- Purpose: hold the outer ring of a servo motor's front ball bearing in its flange.
- Datum: the bearing's rear face. Its outer ring spans 68 to 80 mm in diameter; the seal inside 68 mm mustn't be touched.
- The flange's boss face is 2 mm behind the datum, and the 80 mm bearing bore opens in it. Four M5 threads stand on a 100 mm circle, 90° apart.
- A 48 mm shaft turns through the middle.
- Coils begin 6.5 mm behind the datum, outside a diameter of 114 mm.
- Load: 400 N along the shaft, toward the rear.
- Up to about 125 °C, dry. 3,000 a year.

The bearing lies 2 mm below the boss face, so a flat ring wouldn't reach it. This ring has a nose 2.18 mm high, which touches the bearing while 0.18 mm is still open at the boss. The screws therefore always clamp the bearing.

The nose is 79.9 mm across and enters the bearing's bore freely. The hole is 70 mm, so only the outer ring is touched and the seal stays clear by 1 mm a side.

The plate behind the nose is 4 mm thick and 112 mm across, which passes inside the coils. Each of the four screws carries only 100 N of the load, through a 5.5 mm hole.

It is turned from C45 tube, which wastes little metal on the large hole, then drilled in a jig and zinc plated. Steel keeps the thin plate stiff.

CAD program (build123d, mm):

```python
"""Bearing retainer."""

import math
from build123d import *

CLEAR = {3: 3.4, 4: 4.5, 5: 5.5, 8: 9}


def polar(r, angle):
    return r * math.cos(math.radians(angle)), r * math.sin(math.radians(angle))


def ring_of(r, count, start=0):
    return [polar(r, start + 360 * k / count) for k in range(count)]


def broken(points):
    """A half section of (r, z) points; a third number chamfers that corner."""
    out = []
    for before, here, after in zip(points[-1:] + points, points, points[1:] + points[:1]):
        if len(here) == 2:
            out.append(here)
            continue
        for other in (before, after):
            share = here[2] / math.dist(here[:2], other[:2])
            out.append(tuple(h + (o - h) * share for h, o in zip(here[:2], other[:2])))
    return out


FRONT_BEARING, FRONT_BEARING_Z = (40, 80, 18), 11  # 6208, the fixed bearing
BOSS_Z = 31
RETAINER_HOLES = ring_of(50, 4)
JOURNAL_END = FRONT_BEARING_Z + FRONT_BEARING[2]
RETAINER_R, RETAINER_BORE_R, RETAINER_T, RETAINER_NOSE = 56, 35, 4, BOSS_Z + 0.18 - JOURNAL_END  # the nose bears first
RETAINER_OUT = broken([(RETAINER_BORE_R, 0), (FRONT_BEARING[1] / 2 - 0.05, 0, 0.5), (FRONT_BEARING[1] / 2 - 0.05, RETAINER_NOSE),
                       (RETAINER_R, RETAINER_NOSE, 0.4), (RETAINER_R, RETAINER_NOSE + RETAINER_T)])


def nearest(things, *point):
    return min(things, key=lambda thing: (thing.center() - Vector(*point)).length)


def outline(points, plane=Plane.XZ):
    """A closed outline on a plane; a third number rounds that corner."""
    with BuildSketch(plane) as sketch:
        Polygon(*dict.fromkeys(point[:2] for point in points), align=None)
        for x, y, radius in [point for point in points if len(point) == 3]:
            fillet(nearest(sketch.vertices(), x, y), radius)
    return sketch.sketch


with BuildPart() as retainer:
    revolve(outline([*RETAINER_OUT, (RETAINER_BORE_R, RETAINER_NOSE + RETAINER_T)]), Axis.Z)
    with Locations(*RETAINER_HOLES):
        Hole(CLEAR[5] / 2)

result = retainer.part
```
